- Covers the motor controller of an indoor robot, so that no finger or loose screw reaches the board. Quantity: one.
- Datum: the board's middle, x along it, y up; heights are from the back of the aluminium base.
- The base is 194 x 110 mm and 5 thick, with M4 threads at x = ±91, y = 0. The board is 160 x 96 mm, with its top at 9.6.
- Leads plug in through the cover. Sockets, width x depth:
  - y = 38: 21 x 10.5 at x = 0; 16 x 8.4 at x = ±52
  - y = -40: 7.4 x 5.8 at x = ±52; 9.9 x 5.8 at -19; 12.4 x 5.8 at -3; 15.8 x 8.5 at 16
- The lowest sockets end at height 16.6, and their plugs must still go home.
- Relay and capacitors need 25 of height over the board, in a strip 50 wide along its middle.
- Some warm air must get out.

The tall parts stand in the middle and the sockets along both edges, so the cover has two levels. A ledge at 19 mm lies just over the low sockets, and their plugs still reach them. A hood 58 mm wide rises to 40 mm and leaves 28 mm over the board. A plain box of that height would bury the small plugs.

Each socket has its own window with 1 mm of play all round. Between the closest windows almost 3 mm of wall remain.

The two motor plugs are alike, and so are the two brake plugs. With the motors swapped the robot steers the wrong way, so these four windows and their leads get labels: L at x = -52, R at x = 52.

For one cover a mould makes no sense. PA12 printed from powder gives the stepped shape with walls of 2 mm, and needs no supports under the ledge. Inside, 2 mm stay free around the board.

Two ears, 4 mm thick, take the M4 screws outside the board's ends. Thirteen slots in the hood, each 2.5 mm wide, let warm air out and keep fingers from the relay.

The model, in CadQuery:

```python
"""Module cover. z is the height from the back of the base, not the brief's y."""

import cadquery as cq

SIDES = (-1, 1)  # left, right
CLEAR = {3: 3.4, 4: 4.5, 5: 5.5, 6: 6.6, 8: 9}
MODULE_BASE = (194, 110, 5)
MODULE_COVER, MODULE_LEDGE, MODULE_HOOD, MODULE_SCREWS = (168, 104, 40), 19, 58, [(side * 91, 0) for side in SIDES]
MODULE_SOCKETS = {"left motor": ("Power", -52, 38), "battery": ("Battery", 0, 38), "right motor": ("Power", 52, 38), "left brake": ("Two-way", -52, -40),
                  "freewheel": ("Three-way", -19, -40), "stop": ("Signal", -3, -40), "bus": ("Bus", 16, -40), "right brake": ("Two-way", 52, -40)}  # the left and right plugs of motors and brakes can be swapped; no other plug fits a wrong socket
XH_WAYS = {"Two-way": 2, "Three-way": 3, "Signal": 4, "Five-way": 5}
CONNECTORS = {"Battery": ((21, 10.5, 18), 14), "Power": ((16, 8.4, 14), 12), "Bus": ((15.8, 8.5, 9.4), 6),
              **{kind: ((2.5 * ways + 2.4, 5.8, 7), 5) for kind, ways in XH_WAYS.items()}}  # XT90, XT60, JST VH and JST XH: the socket, and the plug's height over it

length, width, height = MODULE_COVER
floor = MODULE_BASE[2]
base = cq.Workplane("XY", origin=(0, 0, floor))


def block(wide, top, wall):
    """A block with rounded corners from the floor up, set in by wall."""
    return (
        base.rect(length - 2 * wall, wide - 2 * wall)
        .extrude(top - floor - wall)
        .edges("|Z")
        .fillet(5 - wall)
    )


cover = block(width, MODULE_LEDGE, 0).union(block(MODULE_HOOD, height, 0))
cover = cover.cut(block(width, MODULE_LEDGE, 2)).cut(block(MODULE_HOOD, height, 2))

lugs = base.pushPoints(MODULE_SCREWS).rect(12, 16).extrude(4).edges("|Z").fillet(3)
webs = base.pushPoints([(side * (length / 2 + 1), 0) for side in SIDES]).rect(5, 16).extrude(4)
cover = cover.union(lugs.union(webs))
cover = cover.cut(base.pushPoints(MODULE_SCREWS).circle(CLEAR[4] / 2).extrude(4))

for kind, x, y in MODULE_SOCKETS.values():
    wide, deep, _ = CONNECTORS[kind][0]
    cover = cover.cut(cq.Workplane("XY", origin=(x, y, MODULE_LEDGE)).box(wide + 2, deep + 2, 6))

vents = cq.Workplane("XY", origin=(0, 0, height)).rarray(10, 1, 13, 1).box(2.5, 36, 6)
cover = cover.cut(vents)

result = cover
```
